A short-arc lamp hangs from this part, which is tilted by three screws to centre the arc in its reflector. Datum: the lamp's axis.

- Three M4 screws on a 90 mm circle, at 30°, 150° and 270°, pass through it. Their 8 mm shoulders press from above; springs 7 mm across push up from a deck 14 mm below with 18 N each.
- Two ceramic standoffs, 12 mm across, stand on it at x = ±27, each held by an M4 screw from below. They carry the lamp's holder.
- The lamp's 13 mm base passes down the middle and sees a 3 kV starting pulse. The lamp's bulb, 22 mm across, and the finned nut on its lower end, 24 mm across, are drawn up the same way at each change.
- The arc lies about 57 mm below.
- Other fittings begin 60 mm from the axis.
- Hot air, strong ultraviolet. 30 a year.

The opening is settled first. At 36 mm it leaves 11.5 mm of air around the live base, generous for 3 kV, and 6 mm around the nut, the widest piece, as the lamp is drawn out. It also leaves 3 mm of metal inside the standoffs' feet.

The outside follows from the screw circle: 106 mm puts 8 mm between each screw's centre and the edge, so shoulders and springs bear fully, and it stays inside the 60 mm radius.

All five holes are 4.5 mm. For the three adjusting screws that clearance lets the plate tilt without binding. One turn, 0.7 mm over the 67.5 mm from a screw to the line through the other two, moves the arc by about 0.6 mm.

The springs load the ring with only 54 N in all, and 4 mm of aluminium 5052-H32 is stiff enough for that. A flat ring with plain holes needs nothing beyond laser cutting and black anodising.

The model, in CadQuery:

```python
"""Centring plate."""

import math
import cadquery as cq

CLEAR = {2: 2.4, 2.5: 2.9, 3: 3.4, 4: 4.5, 5: 5.5, 6: 6.6, 8: 9}  # ISO 273 medium


def polar(r, angle):
    return (r * math.cos(math.radians(angle)), r * math.sin(math.radians(angle)))


def circle_of(n, d, start=0):
    return [polar(d / 2, start + k * 360 / n) for k in range(n)]


ADJUSTERS = circle_of(3, 90, start=30)
INSULATORS = [(-27, 0), (27, 0)]
CENTRING_D = 106
CENTRING_BORE = 36
CENTRING_T = 4

plate = (
    cq.Workplane("XY")
    .circle(CENTRING_D / 2)
    .circle(CENTRING_BORE / 2)
    .extrude(CENTRING_T)
    .pushPoints(ADJUSTERS + INSULATORS)
    .circle(CLEAR[4] / 2)
    .cutThruAll()
)

result = plate
```
